One crown both winds a watch and sets its hands. This pinion slides on the stem to switch between the two. Distances count inward along the stem, from the end face of the winding pinion's teeth.

- Stem: 0.85 mm square from 0.1 mm inward; outward of that it is 1.13 mm round.
- Winding pinion: 12 saw teeth on its end, between 2.1 and 3 mm diameter, with upright flanks and 25° ramps. It must be driven clockwise, seen from the crown, and slip the other way, with 0.15 mm of engagement.
- Setting wheel: 14 teeth, module 0.2, tips at 2.39 mm. Its plane lies 1.09 to 1.49 mm to the side of the stem's axis, square to the pinion's end. It must engage after 0.6 mm of travel.
- A yoke moves the pinion with a finger 0.5 mm wide, centred at 0.85 mm, which reaches to 1.03 mm from the axis.
- Room: 4 mm wide, up to 2.8 mm inward.
- Torque: 10 N mm, when a wearer twists on at full wind.
- Used daily; 6,000 a year.

Both ends have to be toothed, and the middle must take the yoke's finger. So it is a 3 mm spool, 2.2 mm long, with a groove 0.6 mm wide and 1.7 mm in diameter.

The outer end has 12 saw teeth that match the winding pinion's. If a single tooth took all 10 N mm, its flank would carry 7.8 N on 0.45 x 0.15 mm, or 116 MPa. Turned backwards, the teeth ride out on their 25° ramps.

The inner end has 12 vee-cut contrate teeth, 0.55 mm deep. At a radius of 1.2 mm their pitch is 0.63 mm, which is the setting wheel's. After 0.6 mm of travel they overlap that wheel by 0.26 mm, while the saw teeth stand 0.45 mm clear.

A 0.9 mm square hole slides on the stem. A recess in the outer end, 2.1 mm in diameter and 0.35 mm deep, clears the stem's round part by 0.1 mm lengthwise. The piece is turned from 42CrMo4 bar, its teeth are milled and the square is broached. It is then hardened, because the saw teeth click past each other every day.

The part in CadQuery (millimetres):

```python
"""Sliding pinion. Its saw teeth drive the winding pinion clockwise, seen from the crown, and ride out on their ramps backwards; the other end has contrate teeth.

Z runs outward along the stem, toward the crown; the end face of the winding pinion's teeth lies at z = 11.5.
"""

import cadquery as cq
from math import cos, radians, sin, tan

CONTRATE_TEETH = 12
STEM_SQUARE = 0.85
CLUTCH_D = 3
CLUTCH_FACE = 11.65
CONTRATE_X = 9.45
CONTRATE_H = 0.55
CONTRATE_BORE = 2.1
SAW_TEETH = 12
SAW_SPAN = 28
SAW_RAMP = 25
SAW_RECESS = 0.35
CLUTCH_SQUARE = STEM_SQUARE + 0.05
CLUTCH = [
    (0, CONTRATE_X),
    (CLUTCH_D / 2, CONTRATE_X),
    (CLUTCH_D / 2, 10.35),
    (1.7 / 2, 10.35),
    (1.7 / 2, 10.95),
    (CLUTCH_D / 2, 10.95),
    (CLUTCH_D / 2, CLUTCH_FACE),
    (0, CLUTCH_FACE),
]


def saw_ramp(radius, angle):
    """A point of the ramp that rises clockwise from the foot of a saw tooth's upright flank."""
    return cq.Vector(
        radius * cos(radians(angle)),
        -radius * sin(radians(angle)),
        -radius * sin(radians(SAW_SPAN - angle)) * tan(radians(SAW_RAMP)),
    )


def saw_teeth(body, face):
    """Cuts a ring of one-way teeth round a recess in that end face."""
    recess = cq.Workplane("XY", origin=(0, 0, face)).circle(CONTRATE_BORE / 2).extrude(-SAW_RECESS)
    body = body.cut(recess)
    corners = [saw_ramp(*corner) for corner in ((0.8, 0), (1.6, 0), (1.6, SAW_SPAN), (0.8, SAW_SPAN))]
    ramp = cq.Solid.extrudeLinear(cq.Wire.makePolygon(corners, close=True), [], cq.Vector(0, 0, 1))
    gap = cq.Workplane(obj=ramp).translate((0, 0, face))
    for k in range(SAW_TEETH):
        body = body.cut(gap.rotate((0, 0, 0), (0, 0, 1), 360 * k / SAW_TEETH))
    return body


pinion = cq.Workplane("XZ").polyline(CLUTCH).close().revolve(360, (0, 0), (0, 1))
pinion = saw_teeth(pinion, CLUTCH_FACE)
pinion = pinion.cut(
    cq.Workplane("XY", origin=(0, 0, CONTRATE_X)).circle(CONTRATE_BORE / 2).extrude(CONTRATE_H + 0.05)
)

flank = CONTRATE_H * tan(radians(30))
notch = (
    cq.Workplane("YZ", origin=(CONTRATE_BORE / 2 - 0.1, 0, 0))
    .polyline([(-flank, CONTRATE_X), (flank, CONTRATE_X), (0, CONTRATE_X + CONTRATE_H)])
    .close()
    .extrude(1)
)
for k in range(CONTRATE_TEETH):
    pinion = pinion.cut(notch.rotate((0, 0, 0), (0, 0, 1), 360 * k / CONTRATE_TEETH))

result = pinion.cut(
    cq.Workplane("XY", origin=(0, 0, CONTRATE_X))
    .rect(CLUTCH_SQUARE, CLUTCH_SQUARE)
    .extrude(CLUTCH_FACE - CONTRATE_X)
)
```
